- Grips the pull stud of an ISO 30 tool holder inside a spindle shaft, and lets go by itself when pushed forward. Stations are measured from the shaft's front end, with a holder clamped.
- Pull stud: neck 9 mm, knob 13 mm. The knob's underside slopes 15° off square, with its outer edge at 66.8 mm; the stud ends at 71.8 mm.
- Shaft bore: 24 mm from 55 to 62.15 mm, then a cone down to 19.5 mm at 64.4 mm, and 19.5 mm behind that.
- Carrier behind: M15×1 male thread, 10 mm long, with its shoulder at 142.4 mm. A 10 mm pin runs forward from it to 75.7 mm.
- Movement: 4.5 mm forward to release, 3 mm back when no holder is in.
- Load: 2.7 kN of pull.
- Life: a million tool changes, at up to 24,000 rpm between them.
- 1,500 a year.

The gripper has to hold 2.7 kN and still open without a mechanism of its own. It is turned from spring steel, slit into four fingers, hardened, and tempered with the fingers set 2.1° open. In the 24 mm recess each lip moves out about 54 × sin 2.1° = 2.0 mm. The 13 mm knob passes from 1.75 mm on.

When the drawbar pulls back, the cone closes the fingers. Their heads are 19.44 mm across and lie 2 mm deep in the 19.5 mm bore, so they can't spread under load. The lips' rear faces slope 15° to match the stud.

The fingers are about 60 mm long with a 1.1 mm wall, so they flex easily. Four 3 mm slits leave 37 mm² of section: 2,700 / 37 = 73 MPa in tension. Equal slits at 90° keep the piece balanced. Behind them a closed sleeve carries the M15×1 thread and slides in the shaft's bore.

The part in CadQuery (millimetres):

```python
"""Gripper. Four spring fingers, drawn shut: they open by themselves in the shaft's recess, and the bore locks them behind the stud's knob.

Z runs rearward from the gripper's front end, which lies 62.4 mm behind the shaft's front end when a holder is clamped.
"""

from math import radians, tan
import cadquery as cq

EDGE = 0.5
GRIPPER_BORE = 19.5
STUD_NECK = 9
STUD_KNOB = 13
STUD_SLOPE = tan(radians(15))
LIP_D = STUD_NECK + 0.8
LIP_T = 4
THROAT_D = STUD_KNOB + 0.4
NECK_D = 15.6
GRIPPER_L = 80
FINGER_L = 61
SLIT, SAW_D, SAW_OFFSET, SAW_END = 3, 40, 22, FINGER_L - 12.5

SLIDING, LIP_END = GRIPPER_BORE - 0.06, round(LIP_T + (THROAT_D - LIP_D) / 2 * STUD_SLOPE, 2)
GRIPPER_THREAD = (15, 1)

# (diameter, z) round the half section, rearward along the outside first, with its square edges broken
OUTLINE = [
    (SLIDING - 2, 0),
    (SLIDING, 1),
    (SLIDING, LIP_T),
    (NECK_D, LIP_T + 2),
    (NECK_D, FINGER_L - 2),
    (SLIDING, FINGER_L + 1.6),
    (SLIDING, GRIPPER_L - EDGE),
    (SLIDING - 2 * EDGE, GRIPPER_L),
    (GRIPPER_THREAD[0] + 2 * EDGE, GRIPPER_L),
    (GRIPPER_THREAD[0], GRIPPER_L - EDGE),
    (GRIPPER_THREAD[0], GRIPPER_L - 12),
    (14, GRIPPER_L - 12),
    (14, GRIPPER_L - 15),
    (THROAT_D, GRIPPER_L - 15),
    (THROAT_D, LIP_END),
    (LIP_D, LIP_T),
    (LIP_D, (THROAT_D - LIP_D) / 2),
    (THROAT_D, 0),
]

gripper = (
    cq.Workplane("XZ")
    .polyline([(d / 2, z) for d, z in OUTLINE])
    .close()
    .revolve(360, (0, 0, 0), (0, 1, 0))
)

for plane in ("XZ", "YZ"):
    saw_cuts = (
        cq.Workplane(plane)
        .pushPoints([(-SAW_OFFSET, SAW_END / 2), (SAW_OFFSET, SAW_END / 2)])
        .slot2D(SAW_END + SAW_D, SAW_D, 90)
        .extrude(SLIT / 2, both=True)
    )
    gripper = gripper.cut(saw_cuts)

result = gripper
```
